Grease for a gear mesh is fed through holes in the robot's load disc, and between services those holes have to be shut.

- Disc: aluminium, 12 mm thick. Each hole is M8 right through, with a flat seat 15 mm across and 4 mm deep in the top.
- Shelves rest on pads 2 mm above the disc, so nothing may stand out of the top. Nothing may reach below the disc, where the pinion runs.
- It keeps out dust and carries no load.
- Fitters take it out with an ordinary screwdriver, many times over the robot's life, and must not wear the aluminium thread.
- Four on each robot, 1,200 a year.

A soft plug spares the disc's thread, so it is acetal, turned from bar. Acetal cuts cleanly and isn't harmed by grease.

The head is 14.8 mm across and 4 mm thick. It fills the seat and ends flush with the disc. The whole plug is 11.5 mm long, half a millimetre short of the disc's underside. Under the head a neck of 6.2 mm, 2 mm long, gives the thread a place to run out, so the head can seat fully. About 5 mm of M8 thread remains, enough for a plug that carries nothing.

A slot 2 mm wide and 2 mm deep runs right across the head. It leaves half the head's thickness below it.

The part in FreeCAD (millimetres):

```python
"""Disc plug."""

import FreeCAD as App
import Part
from FreeCAD import Vector

PLUG_D = 15
PLUG_SLOT = 2
PLUG_H, PLUG_L = 4, 11.5


def half_section(points):
    wire = Part.makePolygon([Vector(r, 0, z) for r, z in points + points[:1]])
    return Part.Face(wire)


# The (radius, z) corners of the turned section
PLUG_SECTION = [
    (0, -PLUG_L),
    (4 - 0.8, -PLUG_L),
    (4, -PLUG_L + 0.8),
    (4, -PLUG_H - 2),
    (3.1, -PLUG_H - 2),
    (3.1, -PLUG_H),
    (PLUG_D / 2 - 0.1, -PLUG_H),
    (PLUG_D / 2 - 0.1, 0),
    (0, 0),
]

plug = half_section(PLUG_SECTION).revolve(Vector(0, 0, 0), Vector(0, 0, 1), 360)
slot = Part.makeBox(PLUG_D, PLUG_SLOT, PLUG_SLOT, Vector(-PLUG_D / 2, -PLUG_SLOT / 2, -PLUG_SLOT))
plug = plug.cut(slot)

result = plug
Part.show(result)
```
